Two flange bearings are bolted back to back on a 6 mm plate and must share one axis. Each housing has a 74.6 mm H8 recess, 3.2 mm deep, facing the plate, and the plate is bored through to 74.6 mm. This part lines up all three.

Inside the recesses the housings are hollow to 63.5 mm, and a 22.2 mm spindle with 33.7 mm bearing rings turns there. Four bolts clamp the housings flat against the plate, and nothing may hold them off it. If the bolts slip, a side load of up to 2.2 kN reaches the part. It is shut in and stays dry; yearly need is 60.

One ring through all three bores does the job of two separate pilots, and leaves no error between them. It is turned to 74.55 mm, which gives 0.05 mm of play at the smallest recess.

Plate and recesses make a space 6 + 2 × 3.2 = 12.4 mm high. The ring is 12 mm, so the housings close on the plate and not on the ring. Resting in the lower recess, it still enters the upper one by 2.8 mm.

It is made from thick S235 tube, whose 63.5 mm bore needs no machining. It matches the hollow housings and stays far from the turning bearing rings. If the bolts slip, the side load is only 2,200 / (74.55 × 2.3) = 13 MPa. The outer edges have 0.5 mm chamfers, and the surface is blackened so that the fit stays as turned.

CAD program (CadQuery, mm):

```python
"""Centring ring."""

import cadquery as cq

LEAD_IN = 0.5
PILOT_PLAY = 0.05
FLANGE_RECESS = 74.6
CENTRING_D, CENTRING_BORE, CENTRING_H = FLANGE_RECESS - PILOT_PLAY, 63.5, 12  # one ring through the plate into both recesses

result = (
    cq.Workplane("XY")
    .circle(CENTRING_D / 2)
    .extrude(CENTRING_H)
    .faces("<Z or >Z")
    .edges()
    .chamfer(LEAD_IN)
    .faces(">Z")
    .workplane(origin=(0, 0, CENTRING_H))
    .hole(CENTRING_BORE)
)
```
